- Job: coloured plate on the chest of a small toy robot. It carries the shop's printed lettering, which needs at least 7 mm square.
- Datum: torso seam plane, z from the height of the torso's crown, 17.8 above its lower end.
- It lies on the front of the torso, a domed painted casting 27.6 wide at the seam whose crown stands 14.8 ahead of it. A rib 0.25 proud runs up the middle from z 1.
- The casting has two blind holes on the centre line, at z 0.5 and z −5.7. They are 2.2 across at their floors, 10.5 ahead of the seam, and widen outward by 2° a side.
- Handling: fingernails pick at the edge, and the toy falls from tables.
- Colour: blue, against a white torso.
- Lettering changes from shop to shop, so the plate is printed before it is fitted.
- Quantity: 200,000 a year.

A small curved cover that takes paint, print and cement is a moulding in ABS. Its outer face has its own flatter dome, 17.2 mm ahead of the seam, which makes the plate about 2 mm thick at the crown. The back follows the torso's dome at 0.25 mm, so it rests on the middle rib and leaves a film's room for cement elsewhere. But the rib carries less than the top 3 mm of the plate. On the rib alone, the plate tips about 1° when pressed on its lettering, until its lower edge touches the torso and squeezes the cement out there. So two pips 0.25 mm high stand on the back, near the lower corners. They are about 1.5 mm across, and their ends follow the torso's dome and rest on it.

Two pegs, 2.0 mm at their tips, enter the torso's holes with 0.2 mm of play. Two of them fix the plate's angle as well as its place. They stop 0.3 mm short of the floors and have the same 2° taper, which also lets them leave the mould.

The outline is widest below the middle, with corners rounded to 2.2 mm. There a panel line 0.4 wide and 0.2 deep frames a square of 8.2 mm inside for the lettering.

The model, in CadQuery:

```python
"""Chest plate."""

import math
import cadquery as cq


class Form:
    """A rounded half body that rises from its parting plane, where u runs across and v up."""

    def __init__(self, box, corners, depth, full, tip, widest, waist=0):
        self.box = box  # u0, u1, v0, v1 at the parting
        self.corners = corners  # fullness at top right, top left, bottom left, bottom right: 2 is an ellipse, 6 nearly square
        self.depth = depth
        self.full = full  # fullness along the depth, on the sides u0, u1, v0, v1
        self.tip = tip  # u, v of the crown
        self.widest = widest  # u, v at which the outline is highest and widest
        self.waist = waist  # share by which it narrows toward its lower end


FRONT = cq.Plane.named("XZ")
SKIN_DRAFT = 1.5
DRAFT = 1
ZINC_DRAFT = 2
PLAY = 0.2
LINE_W, LINE_DEEP = 0.4, 0.2  # panel lines
TORSO = Form((-13.8, 13.8, -17.8, 13.2), (3.1, 3.1, 3.8, 3.8), 14.8, (2.9, 2.9, 2.9, 2.8), tip=(0, 0), widest=(0, 4), waist=0.54)
SPINE_H = 0.25
CHEST = Form((-11.8, 11.8, -16.4, 5.6), (4.6, 4.6, 2.7, 2.7), 17.2, (3.9, 3.9, 2.9, 5), tip=(0, -3), widest=(0, -3.5))
CHEST_OUTLINE = [(7.6, 3.8), (8.2, -2.6), (9.8, -5.6), (5.8, -13.2)]
CHEST_SQUARE, CHEST_SQUARE_Z, CHEST_PEG_D, CHEST_PEGS, CHEST_PEG_END = 8.6, -5, 2.2, (-5.7, 0.5), 10.8
CHEST_PIPS, CHEST_PIP_D, CHEST_PIP_ROOT = [(4.5, -11), (-4.5, -11)], 1.5, 13.8  # they carry the lower end, which the torso's rib doesn't reach


def tan(degrees):
    return math.tan(math.radians(degrees))


def inset(box, by):
    return box[0] + by, box[1] - by, box[2] + by, box[3] - by


def outline(form, box, height):
    """The form's outline, fitted into box at a height over the parting."""
    u0, u1, v0, v1 = form.box
    um, vm = form.widest
    points = []
    for k in range(28):
        turn = (k + 0.5) / 28 * 2 * math.pi
        turn += 0.07 * math.sin(4 * turn)  # closer together at the corners
        c, s, n = math.cos(turn), math.sin(turn), form.corners[k // 7]
        c, s = (w * (abs(c) ** n + abs(s) ** n) ** (-1 / n) for w in (c, s))
        u = um + c * (u1 - um if c > 0 else um - u0) * (1 - form.waist * max(-s, 0) ** 1.7)
        v = vm + s * (v1 - vm if s > 0 else vm - v0)
        points.append(FRONT.toWorldCoords((
            box[0] + (u - u0) / (u1 - u0) * (box[1] - box[0]),
            box[2] + (v - v0) / (v1 - v0) * (box[3] - box[2]),
            height,
        )))
    ring = points * 3

    def way(k):
        return ((ring[k + 1] - ring[k - 1]) * 8 - (ring[k + 2] - ring[k - 2])) * (1 / 12)

    return cq.Wire.assembleEdges([
        cq.Edge.makeSpline(ring[k:k + 15], tangents=[way(k), way(k + 14)], parameters=[float(i) for i in range(15)], scale=False)
        for k in (7, 21)
    ])


def skin(form, wall=0.0):
    """The form as one loft, with draft from the parting on. With wall: the room inside it, which reaches past the parting; a negative wall grows it."""
    box, depth, tip = inset(form.box, wall), form.depth - wall, form.tip
    mean, count, rows = sum(form.full) / 4, 12, []
    for k in range(-1 if wall > 0 else 0, count):
        turn = math.radians(80) * k / (count - 1)
        rise = math.sin(turn) * (math.cos(turn) ** mean + abs(math.sin(turn)) ** mean) ** (-1 / mean)
        sides = inset(box, tan(SKIN_DRAFT) * rise * depth)
        sides = [tip[i // 2] + (side - tip[i // 2]) * (1 - max(rise, 0) ** n) ** (1 / n) for i, (side, n) in enumerate(zip(sides, form.full))]
        rows.append(outline(form, sides, rise * depth))
    return cq.Solid.makeLoft(rows)


def post(u, v, d, start, end, taper):
    """A round peg square to the front: d across at start, widening by the angle taper toward end."""
    length = end - start
    return cq.Solid.makeCone(d / 2, d / 2 + tan(taper) * length, length, FRONT.toWorldCoords((u, v, start)), FRONT.zDir)


def square_bar(size, radius):
    """A rounded square bar through the chest's skin."""
    return (
        cq.Workplane("XZ", origin=(0, -1, CHEST_SQUARE_Z))
        .rect(size, size)
        .extrude(CHEST.depth + 1)
        .edges("|Y")
        .fillet(radius)
    )


corners = [(-u, v) for u, v in CHEST_OUTLINE] + CHEST_OUTLINE[::-1]
profile = cq.Sketch().polygon(corners + corners[:1]).vertices().fillet(2.2)

# What the panel line takes out of the chest's skin
engraving = (
    square_bar(CHEST_SQUARE + LINE_W, 1.3 + LINE_W / 2)
    .cut(square_bar(CHEST_SQUARE - LINE_W, 1.3 - LINE_W / 2))
    .cut(cq.Workplane(obj=skin(CHEST, LINE_DEEP)))
)

plate = (
    cq.Workplane("XZ", origin=(0, -2, 0))
    .placeSketch(profile)
    .extrude(CHEST.depth - 1, taper=DRAFT)
    .intersect(cq.Workplane(obj=skin(CHEST)))
    .cut(engraving)
    .cut(cq.Workplane(obj=skin(TORSO, -SPINE_H)))
)
for u, v in CHEST_PIPS:
    plate = plate.union(cq.Workplane(obj=post(u, v, CHEST_PIP_D, CHEST_PEG_END, CHEST_PIP_ROOT, DRAFT)))
plate = plate.cut(cq.Workplane(obj=skin(TORSO)))  # trims the pips to the torso's dome
for z in CHEST_PEGS:
    plate = plate.union(cq.Workplane(obj=post(0, z, CHEST_PEG_D - PLAY, CHEST_PEG_END, TORSO.depth + 1, ZINC_DRAFT)))

result = plate
```
